Housing of a small air cylinder. Distances run back from its front face; heights are from the bore axis.
- Front cover, 5.65 mm, stops at 2; its snap ring (6 mm free, 0.4 thick) lies at 0.8 to 1.2.
- Rod seal for 4.6 mm, from 2.5. Bush, 4.63 mm, from 4.1; its 5.9 mm flange from 7.1. Buffer, 6.4 x 1 mm, from 7.8.
- Piston for a 6 mm bore, between 8.8 and 20.9; its seal enters from the rear at 6.25 mm.
- Rear cap, 6.25 mm, from 22.4; O-ring at 6.65 mm; head 7.75 mm, 24.5 to 25. Hold it against 108 N, never reopened.
- Two M3 fittings on top, 3 mm studs, feeding the bush's cross slot (open behind 5.6, turned any way) and 21.2 to 22.4.
- Two M2.5 socket screws from the front, 10 apart, 5 below the axis; floor 8 below.
- Two switch slots: mouth 3.05, lip 1.9, width 3.9, bottom radius 1.8, depth 4.75.
- 12 bar, unoiled air; 18 x 18 x 30 mm, 16 g; 10,000 a year at low cost.

Two undercut slots run the full length, so I extrude the section in 6063-T6 and saw it to 25.5 mm. In steel it would weigh about 35 g.

The slots lean 30° outward under a crown of 12 mm radius, which leaves 1.48 mm to the bore. A 7 mm flat is milled between them for the fittings' washers.

The 4.6 mm gland is cut in one chucking with the 6 mm bore, so rod and piston share an axis. The bore is honed and hard anodised for dry air. Every seal enters by a 20° cone: 5.0 to 4.6, 6.3 to 6.0 and 6.8 to 6.3 mm. A ring room 1.2 mm wide surrounds the bush, so the air finds its way however the bush is turned.

The rear rim is staked over the cap's head. The lip is 0.3 mm thick and 20 mm long, so 108 N shears it at 18 MPa. It is broken beside the slots, where only 0.58 mm of wall is left.

The part in FreeCAD (millimetres):

```python
"""Body."""

import FreeCAD as App
import Part
from FreeCAD import Vector
from math import cos, radians, sin, sqrt, tan

BORE = 6
EDGE = 0.1  # broken edges of the turned pieces
LEAD = 0.3  # length of the lead-ins
SEAL_LEAD = 20  # degrees a side of every cone that a seal passes
WIDTH = 16
HEIGHT = 16
LENGTH = 25.5
AXIS_HEIGHT = 8
CROWN_R = 12
PORT_FLAT = 7  # width of the flat that is milled on the crown
CROWN_Y = HEIGHT - AXIS_HEIGHT - sqrt(CROWN_R**2 - (PORT_FLAT / 2) ** 2)
CORNER_R = 0.3
LIP_R = 0.2
SLOT_LEAN = 30
SLOT_MOUTH = 3.05
SLOT_WIDTH = 3.9  # behind the shoulders
SLOT_R = 1.8
SLOT_DEPTH = 4.75
SLOT_SHOULDER, SLOT_SHOULDER_R = 1.9, 0.15  # under the crown
SLOT_FLARE = 8  # of each flank, from the round bottom to the shoulder
SLOT_SEAT = CROWN_R - SLOT_DEPTH + SLOT_R  # from the crown's centre to that of the round bottom
MOUNT_PITCH = 10
MOUNT_HEIGHT = 3
MOUNT_D = 2.9
COUNTERBORE_D, COUNTERBORE_DEPTH = 5, 2.9
PORT_D, PORT_PITCH = 3, 0.5
PORT_COUNTERSINK = 3.15  # just over the thread, so that the tap raises no burr on the flat
FRONT_PORT, REAR_PORT = 5.1, LENGTH - 3
PORT_FULL_THREAD = 3  # a fitting's stud of 3 enters 2.5 to 2.7 with its washer
TAP_LEAD, TAP_ROOM = 1.5, 1.5  # pitches: the chamfer of a form E bottoming tap, and the core under its tip
PORT_THREAD = PORT_FULL_THREAD + TAP_LEAD * PORT_PITCH
PORT_DEPTH = PORT_THREAD + TAP_ROOM * PORT_PITCH  # the floor over the cap's seat bears 12 bar at 11 MPa
PASSAGE_D = 1
PASSAGE_SHIFT = 0.7  # toward the middle, clear of the seals
PORTS = (FRONT_PORT, REAR_PORT)
PASSAGES = (FRONT_PORT + PASSAGE_SHIFT, REAR_PORT - PASSAGE_SHIFT)
COVER_SEAT_D = 5.7
COVER_SEAT_END = 2
GLAND_D, GLAND_MOUTH_D = 4.6, 5  # H7, in one chucking with the bore; it takes the rod seal from the front and the bush from the rear
AIR_GROOVE_D, AIR_GROOVE_WIDTH = 5.6, 1.2  # ring room round the bush, under the front port
AIR_GROOVE_START = PASSAGES[0] - AIR_GROOVE_WIDTH / 2
BORE_FLOOR, BORE_END = 7.1, 20.7  # 6 H9, honed to Rmax 4 um
BUFFER_GROOVE_D, BUFFER_PLAY = 6.4, 0.1  # the hone runs out here, and the front buffer snaps in behind the bush's flange
CAP_SEAT_D, CAP_MOUTH_D = 6.3, 6.8  # the piston seal (6.25 on its hub) passes the rear port free; the O-ring stands at 6.65
HEAD_SEAT_D, HEAD_SEAT_START = 7.8, 24.5  # the cap's head stops on this shoulder, outside every lead-in
STAKE_D, STAKE_DEPTH, STAKE_LIP = 8.6, 0.2, 0.25  # ring punch, and the lip that it pushes over the head
STAKE_WALL = 1  # the punch is relieved so far round the sensor slots
CLIP_GROOVE_D, CLIP_GROOVE_START, CLIP_GROOVE_WIDTH = 5.95, 0.7, 0.5  # the ring has 0.1 of end play, and holds only the rod seal's 11 N at 12 bar
BUSH_FLANGE = 0.7
FRONT_BUFFER_THICK = 1
FRONT_BUFFER_START = BORE_FLOOR + BUSH_FLANGE
BUFFER_GROOVE_END = FRONT_BUFFER_START + FRONT_BUFFER_THICK + BUFFER_PLAY
CAP_SUNK = 0.5


def round_section(d, start, end):
    """A diameter between two places on the axis."""
    return Part.makeCylinder(d / 2, end - start, Vector(0, 0, start))


def mouth(d, z, run, rise=EDGE):
    """Flares the mouth of the bore d at z over the length run, which counts along Z."""
    return Part.makeCone(d / 2 + rise, d / 2, abs(run), Vector(0, 0, z), Vector(0, 0, 1 if run > 0 else -1))


def seal_run(d, mouth_d):
    """Length of the cone that leads a seal from one diameter to the other."""
    return (mouth_d - d) / 2 / tan(radians(SEAL_LEAD))


def long_edges(shape):
    """The edges that run the whole length of an extrusion."""
    return [e for e in shape.Edges if e.BoundBox.ZLength > LENGTH / 2]


def extruded_body():
    """The body as it leaves the extrusion die, with its whole crown."""
    shoulder = CROWN_R - SLOT_SHOULDER
    flare = radians(SLOT_FLARE)
    flank = [
        Vector(SLOT_R * cos(flare), SLOT_SEAT - SLOT_R * sin(flare), 0),
        Vector(SLOT_WIDTH / 2, shoulder, 0),
        Vector(SLOT_MOUTH / 2, shoulder, 0),
        Vector(SLOT_MOUTH / 2, CROWN_R + 1, 0),
    ]
    outline = flank + [Vector(-p.x, p.y, 0) for p in reversed(flank)]
    bottom = Part.Arc(outline[-1], Vector(0, SLOT_SEAT - SLOT_R, 0), outline[0]).toShape()
    slot = Part.Face(Part.Wire(Part.makePolygon(outline).Edges + [bottom])).extrude(Vector(0, 0, LENGTH))
    slot = slot.makeFillet(SLOT_SHOULDER_R, [e for e in long_edges(slot) if abs(e.CenterOfMass.y - shoulder) < EDGE])

    side_top = CROWN_Y + sqrt(CROWN_R**2 - (WIDTH / 2) ** 2)
    outline = [
        Vector(-WIDTH / 2, side_top, 0),
        Vector(-WIDTH / 2, -AXIS_HEIGHT, 0),
        Vector(WIDTH / 2, -AXIS_HEIGHT, 0),
        Vector(WIDTH / 2, side_top, 0),
    ]
    crown = Part.Arc(outline[-1], Vector(0, CROWN_Y + CROWN_R, 0), outline[0]).toShape()
    profile = Part.Face(Part.Wire(Part.makePolygon(outline).Edges + [crown]))
    solid = profile.extrude(Vector(0, 0, LENGTH))
    for lean in (-SLOT_LEAN, SLOT_LEAN):
        solid = solid.cut(slot.rotated(Vector(0, 0, 0), Vector(0, 0, 1), lean).translated(Vector(0, CROWN_Y, 0)))

    crown_center = Vector(0, CROWN_Y, LENGTH / 2)
    lips = [e for e in long_edges(solid) if abs((e.CenterOfMass - crown_center).Length - CROWN_R) < 1e-4]
    solid = solid.makeFillet(LIP_R, lips)
    corners = [e for e in long_edges(solid) if abs(e.CenterOfMass.y + AXIS_HEIGHT) < 1e-4]
    return solid.makeFillet(CORNER_R, corners)


def stake_arcs(inside_d, outside_d, start, end):
    """A ring under the staking punch, broken at the two sensor slots."""
    arcs = round_section(outside_d, start, end).cut(round_section(inside_d, start, end))
    for side in (-1, 1):
        center = Vector(side * SLOT_SEAT * sin(radians(SLOT_LEAN)), CROWN_Y + SLOT_SEAT * cos(radians(SLOT_LEAN)), start)
        arcs = arcs.cut(Part.makeCylinder(SLOT_R + STAKE_WALL, end - start, center))
    return arcs


staked = True

top = HEIGHT - AXIS_HEIGHT
body = extruded_body()
body = body.cut(Part.makeBox(WIDTH, HEIGHT, LENGTH, Vector(-WIDTH / 2, top, 0)))
# Gland, cover seat, circlip groove and ring room
body = body.cut(round_section(GLAND_D, 0, LENGTH))
body = body.cut(round_section(COVER_SEAT_D, 0, COVER_SEAT_END))
body = body.cut(round_section(CLIP_GROOVE_D, CLIP_GROOVE_START, CLIP_GROOVE_START + CLIP_GROOVE_WIDTH))
body = body.cut(round_section(AIR_GROOVE_D, AIR_GROOVE_START, AIR_GROOVE_START + AIR_GROOVE_WIDTH))
# Bore, buffer groove, cap seat and the shoulder for the cap's head
body = body.cut(round_section(BORE, BORE_FLOOR, LENGTH))
body = body.cut(round_section(BUFFER_GROOVE_D, BORE_FLOOR, BUFFER_GROOVE_END))
body = body.cut(round_section(CAP_SEAT_D, BORE_END + seal_run(BORE, CAP_SEAT_D), LENGTH))
body = body.cut(round_section(HEAD_SEAT_D, HEAD_SEAT_START, LENGTH))
# Lead-ins for the rod seal, the piston seal and the O-ring; each starts outside its seal
for d, mouth_d, z, way in ((GLAND_D, GLAND_MOUTH_D, COVER_SEAT_END, 1),
                           (BORE, CAP_SEAT_D, BORE_END + seal_run(BORE, CAP_SEAT_D), -1),
                           (CAP_SEAT_D, CAP_MOUTH_D, HEAD_SEAT_START, -1)):
    body = body.cut(mouth(d, z, way * seal_run(d, mouth_d), (mouth_d - d) / 2))
# Lead-ins for the cover and the bush
body = body.cut(mouth(COVER_SEAT_D, 0, LEAD, EDGE / 2))
body = body.cut(mouth(GLAND_D, BORE_FLOOR, -LEAD))
if staked:
    # The punch's dent, and the lip that it raises
    body = body.cut(stake_arcs(HEAD_SEAT_D, STAKE_D, LENGTH - STAKE_DEPTH, LENGTH))
    lip = stake_arcs(HEAD_SEAT_D - 2 * STAKE_LIP, HEAD_SEAT_D, LENGTH - CAP_SUNK, LENGTH - STAKE_DEPTH)
    body = body.fuse(lip).removeSplitter()
else:
    body = body.cut(mouth(HEAD_SEAT_D, LENGTH, -LEAD, EDGE / 2))
# Mounting holes
for x in (-MOUNT_PITCH / 2, MOUNT_PITCH / 2):
    place = Vector(x, MOUNT_HEIGHT - AXIS_HEIGHT, 0)
    body = body.cut(Part.makeCylinder(MOUNT_D / 2, LENGTH, place))
    body = body.cut(Part.makeCylinder(COUNTERBORE_D / 2, COUNTERBORE_DEPTH, place))
# Ports: thread, core hole with a flat floor, passage into the bore
down = Vector(0, -1, 0)
for port, passage in zip(PORTS, PASSAGES):
    place = Vector(0, top, port)
    body = body.cut(Part.makeCylinder(PORT_D / 2, PORT_THREAD, place, down))
    body = body.cut(Part.makeCone(PORT_COUNTERSINK / 2, PORT_D / 2, (PORT_COUNTERSINK - PORT_D) / 2, place, down))
    body = body.cut(Part.makeCylinder((PORT_D - PORT_PITCH) / 2, PORT_DEPTH, place, down))
    body = body.cut(Part.makeCylinder(PASSAGE_D / 2, top, Vector(0, top, passage), down))

result = body.removeSplitter()
Part.show(result)
```
